Under a vacuum pump's base a round well of Ø112 gives access to the lower bearings and sensors. A removable cover has to close it against the atmosphere, 400 a year. It seats on the flat end of an aluminium boss of Ø144, which has six M4 threads on Ø133. Taking that end face as datum, a sensor housing inside the well comes within 1.5 mm of it, and the floor is 55 mm below it. The pump rolls about on castors, so nothing should stick out to catch. The cover is opened for service and must seal again each time.

Atmosphere pushes this cover onto its seat with about 1.2 kN, so the screws only have to hold it up and squeeze the seal. A turned disc of 6061-T6, Ø144 and 8 mm thick, is enough. Across the Ø112 well it bends inward by about 0.02 mm, far less than the 1.5 mm to the sensor housing.

The O-ring groove is in the cover, where it can be cleaned and inspected on a bench. It runs from Ø117 to Ø125 and is 2.3 mm deep, so a 3 mm cord is squeezed by 23% when metal meets metal.

The six screw holes lie outside the groove, with 1.75 mm of land between, so they need no seals of their own. Counterbores 4.4 mm deep sink the M4 heads below the surface and leave 3.6 mm under them.

The part in OpenSCAD (millimetres):

```openscad
// Bottom cap.

$fn = 96;

BOSS_R = 72;
CAP_T = 8;
CAP_CIRCLE = 133;
CAP_SCREWS = 6;
CAP_SINK = 4.4;
eps = 0.01;

// Revolves an outline of [radius, z] about z.
module turned(points) {
    rotate_extrude($fn = 360) polygon(points);
}

module band(r0, r1, z0, z1) {
    turned([[r0, z0], [r1, z0], [r1, z1], [r0, z1]]);
}

// Screw holes that run up from the underside.
module drill(d, depth) {
    for (k = [0 : CAP_SCREWS - 1])
        rotate([0, 0, k * 360 / CAP_SCREWS])
            translate([CAP_CIRCLE / 2, 0, -CAP_T - eps])
                cylinder(d = d, h = depth + eps);
}

difference() {
    turned([
        [0, 0], [BOSS_R - 0.5, 0], [BOSS_R, -0.5],
        [BOSS_R, 0.5 - CAP_T], [BOSS_R - 0.5, -CAP_T], [0, -CAP_T]
    ]);
    band(58.5, 62.5, -2.3, eps);  // O-ring groove
    drill(4.5, CAP_T + eps);
    drill(7.5, CAP_SINK);
}
```
